- Job: stop a long cross axle from turning. The axle carries the brackets of two walking legs in a toy.
- A second, parallel cross axle lies 8.0 mm away. Round holes in neighbouring beams hold it in place, so it can serve as the anchor.
- Both axles measure 4.8 mm over the tips, with 1.8 mm arms, and both pass through or end in this part's layer.
- Pieces on either side leave 8.2 mm along the axles.
- Worst load: 0.3 N m of turning on the long axle, when a leg is held and the drive stalls.
- A child pushes the part on by hand and can pull it off again.
- Indoors, dry; 60,000 a year.

The long axle can only be held by its cross shape, so this is a short beam with two cross holes 8 mm apart. Gripping both axles also keeps the second one from turning.

At mid-thickness the holes measure 4.74 mm over the tips against the axle's 4.8, so they grip by the tips alone; the arms have 0.1 mm of room and go in by hand. At 0.3 N m the arms press on the hole's flanks with about 4 MPa over the 7.8 mm thickness, which ABS takes easily.

It is 7.6 mm wide with round ends, and 7.8 mm thick to leave play in its layer. The part is injection moulded and parted at mid-thickness, so each half of a cross hole needs only a short draft. A waisted pocket in each face evens out the wall between the holes.

The part in build123d (millimetres):

```python
"""Link."""

import math
from functools import cache
from build123d import *

PITCH = 8
THICK = 7.8  # along a hole
WIDE = 7.6  # across a beam; 7.4 would leave too thin a rim
DRAFT, EDGE = 0.6, 0.25  # EDGE: the radius round a face
HOLE = 4.9
RECESS, RECESS_DEEP, RECESS_LEAD, SHOULDER = 6.2, 0.9, 20, 0.2  # takes a pin's collar or lip; its wall and its chamfered shoulder lead the pin in
POCKET_WIDE, POCKET_DEEP = 5.2, 2.8  # coring between two holes
CROSS, CROSS_ARM = 4.74, 1.9  # a cross hole grips the axle's tips
HALF, RADIUS = THICK / 2, WIDE / 2
SEAT = HALF - RECESS_DEEP  # from the middle of a hole to the shoulder that a lip catches
Z = Vector(0, 0, 1)


def drafted(depth):
    return depth * math.tan(math.radians(DRAFT))


def rims(part, axis=Axis.Z):
    """The outer edges of the two faces that lie furthest along an axis."""
    faces = part.faces().group_by(axis)
    return [edge for face in faces[0] + faces[-1] for edge in face.outer_wire().edges()]


@cache
def pin_hole(both_ends=True):
    """Round hole along z. With both_ends it has two recesses and two core pins; else one of each, at +z."""
    mouth = RECESS / 2 - (RECESS_DEEP - SHOULDER) * math.tan(math.radians(RECESS_LEAD))
    upper = [(HOLE / 2 + drafted(SEAT), SEAT), (mouth, SEAT + SHOULDER), (RECESS / 2, HALF), (RECESS / 2, HALF + 0.1), (0, HALF + 0.1)]
    lower = [*[(r, -z) for r, z in reversed(upper)], (HOLE / 2, 0)] if both_ends else [(0, -HALF - 0.1), (HOLE / 2 - drafted(HALF + 0.1), -HALF - 0.1)]
    with BuildPart() as hole:
        with BuildSketch(Plane.XZ):
            Polygon(*lower, *upper, align=None)
        revolve(axis=Axis.Z)
    return hole.part


@cache
def cross(tips, arm):
    with BuildSketch() as section:
        Rectangle(2 * tips, arm)
        Rectangle(arm, 2 * tips)
        Circle(tips / 2, mode=Mode.INTERSECT)
    return section.sketch


@cache
def cross_hole(half=HALF + 0.1):
    with BuildPart() as hole:
        extrude(cross(CROSS, CROSS_ARM), half, both=True, taper=-DRAFT)
    return hole.part


@cache
def pockets(span):
    """The waisted pockets in both faces between two holes, span apart along x."""
    with BuildPart() as cores:
        for side in (1, -1):
            with BuildSketch(Plane.XY.offset(side * HALF)):
                Rectangle(span, POCKET_WIDE)
                with GridLocations(span, 0, 2, 1):
                    Circle(RADIUS, mode=Mode.SUBTRACT)
            extrude(amount=-side * POCKET_DEEP, taper=DRAFT)
    return cores.part


def row(count):
    return [(k, 0) for k in range(count)]


cells = row(2)
crosses = [0, 1]

holes = [Vector(cell) * PITCH for cell in cells]
bends = [b for a, b, c in zip(holes, holes[1:], holes[2:]) if (b - a).cross(c - b).length > 0]
corners = [holes[0], *bends, holes[-1]]
with BuildPart() as beam:
    with BuildSketch():
        for a, b in zip(corners, corners[1:]):
            SlotCenterPoint((a + b) / 2, b, WIDE)
    extrude(amount=HALF, both=True, taper=DRAFT)
    fillet(rims(beam), EDGE)
    add([Pos(at) * (cross_hole() if k in crosses else pin_hole()) for k, at in enumerate(holes)], mode=Mode.SUBTRACT)
    add([Plane((a + b) / 2, x_dir=b - a, z_dir=Z) * core for a, b in zip(holes, holes[1:]) for core in pockets(round((b - a).length, 2)).solids()], mode=Mode.SUBTRACT)

result = beam.part
```
